Before a solenoid coil is encased in hot plastic, this part covers its small circuit board, keeps the melt off the components and holds the plug's contacts apart, in 100,000 coils a year. Taking the plug's screw axis and the board's top as datum, the board is 14 × 12.6 mm with 1.3 mm corners, its centre 0.6 mm lengthwise from the axis, and the components need 1.6 mm of height. Two upright blades, 2.2 mm wide lengthwise and 0.6 thick, stand 4 mm to each side of the axis and are already soldered in; a 3.5 mm threaded insert must stand on the axis at a height of 2.6 mm, and epoxy has to be poured in after the cover is on.

The board sets the outline and the insert sets the height, so this is a shallow lid of 14 × 12.6 × 2.6 mm. Inside it's hollow to 1.6 mm for the components, which leaves a 1 mm roof for the insert to stand on and walls 0.8 mm thick.

The blades come up through two windows, 2.3 × 1.3 mm. Each window fits its blade with 0.05 mm at the edges and on the inner face, which stops the pair from leaning together. On the outer side 0.65 mm stays open, and the epoxy goes in there; once set, it backs the thin roof against the moulding pressure.

Glass-filled PA6 in a flame-retardant grade stays stiff beside a warm coil. Everything draws one way, and the walls have 0.5° of draft, so a plain two-plate mould parted at the rim is enough. The gate is on an end wall at the rim, where the runner lies in the parting plane; the coil's plastic later hides its mark, and the top stays flat for the insert.

The model, in build123d:

```python
"""Terminal carrier. Origin on the plug's screw axis, 9.5 mm below the board's top; x runs lengthwise, z up."""

from build123d import *

DRAFT = 0.5
EDGE_R = 0.3
PLAY = 0.05
YOKE_T = 1.5
YOKE_Z = 7.2
PLINTH = 14.8
BLADE_Y = 4
BLADE_W = 2.2
BLADE_T = 0.6
NUT_L = 5.7
NUT_TOP = PLINTH + 3
BOARD_L, BOARD_W, BOARD_T, BOARD_X, CARRIER_WALL, CARRIER_ROOM = 14, 12.6, 0.8, -0.6, 0.8, 1.6
BOARD_Z = YOKE_Z + YOKE_T
BOARD_TOP, CARRIER_TOP = BOARD_Z + BOARD_T, NUT_TOP - NUT_L
CUT = Mode.SUBTRACT


def brick(x0, x1, width, z0, z1, y=0, mode=CUT):
    with Locations(((x0 + x1) / 2, y, (z0 + z1) / 2)):
        Box(abs(x1 - x0), width, abs(z1 - z0), mode=mode)


def board_block(z0, z1, inset=0, taper=0):
    with BuildPart() as p:
        with BuildSketch(Pos(BOARD_X, 0, z0)):
            RectangleRounded(BOARD_L - 2 * inset, BOARD_W - 2 * inset, 1.3 - inset)
        extrude(amount=z1 - z0, taper=taper)
    return p.part


window = BOARD_W / 2 - CARRIER_WALL - 0.5 - BLADE_Y + BLADE_T / 2
with BuildPart() as p:
    add(board_block(BOARD_TOP, CARRIER_TOP, taper=DRAFT))
    add(board_block(BOARD_TOP, BOARD_TOP + CARRIER_ROOM, CARRIER_WALL, DRAFT), mode=CUT)
    fillet(p.faces().filter_by(Plane.XY).sort_by(Axis.Z)[1].edges(), EDGE_R)
    for s in (-1, 1):
        brick(-BLADE_W / 2 - PLAY, BLADE_W / 2 + PLAY, window, 0, PLINTH, y=s * (BLADE_Y - BLADE_T / 2 - PLAY + window / 2))

result = p.part
```
